A ball bearing of 35 mm outside diameter sits in a motor's rear housing and must not move along its bore or creep round. Design the piece that clamps its outer ring.

Datum is the housing's hub face; the ring stands 1.2 mm proud of it. There are three M3 threads in that face, 22 mm from the axis at 30, 150 and 270 degrees, measured from horizontal. Screws are tightened to 0.5 Nm, roughly 800 N each. A plastic tube, 28 mm outside, surrounds the shaft in front and has to be carried by your piece, coaxial with the bearing.

The cavity is 38 mm in radius. A bundle of leads passes through it 25 mm above the axis, just right of centre, and must stay free. Dry inside, warm. 6,000 a year.

A flat plate does this, stamped from 5 mm S235 and then zinc plated. The outline is a rounded triangle with a corner at each screw. That puts a straight edge 22 mm above the axis, 3 mm below the leads, where a round plate with the corners' 29 mm reach would foul them.

A recess 35.1 mm across and 1 mm deep is milled in the back. It fits over the proud ring, so the bearing itself centres the plate. Since the ring stands 1.2 mm out, a gap of 0.2 mm stays at the hub and the screws clamp the ring, not the housing.

At the recess the plate is 4 mm thick. One screw's 800 N on a 5 mm arm, over 15 mm of width, bends it at about 100 MPa, under half of yield. The bore is 28.15 mm, so the tube is bonded in with a thin film. Screw holes are drilled to 3.4 mm.

CAD program (OpenSCAD, mm):

```openscad
// Bearing retainer. z = 0 is its front face, away from the bearing; z runs toward the housing, whose hub face lies at z = 5.2.

$fn = 96;
eps = 0.01;

CLEAR_3 = 3.4;
REAR_BEARING = [15, 35, 11, 21.4];
PILOT_D = REAR_BEARING[1] + 0.1;
PILOT_DEEP = 1;
RETAINER_R = 22;
RETAINER_T = 5;
RETAINER_ANGLES = [30, 150, 270];
GUARD_D = 28;
RETAINER_BORE = GUARD_D + 0.15;

function polar(r, angle) = [r * cos(angle), r * sin(angle)];

RETAINER_SCREWS = [for (a = RETAINER_ANGLES) polar(RETAINER_R, a)];
RETAINER_CORNERS = [for (a = RETAINER_ANGLES) polar(44, a)];
CORNER_R = 15;

module outline() {
    offset(r = CORNER_R)
        offset(delta = -CORNER_R)
            polygon(RETAINER_CORNERS);
}

module retainer() {
    difference() {
        linear_extrude(RETAINER_T)
            difference() {
                outline();
                circle(d = RETAINER_BORE);
                for (p = RETAINER_SCREWS)
                    translate(p)
                        circle(d = CLEAR_3);
            }
        translate([0, 0, RETAINER_T - PILOT_DEEP])
            cylinder(d = PILOT_D, h = PILOT_DEEP + eps);
    }
}

retainer();
```
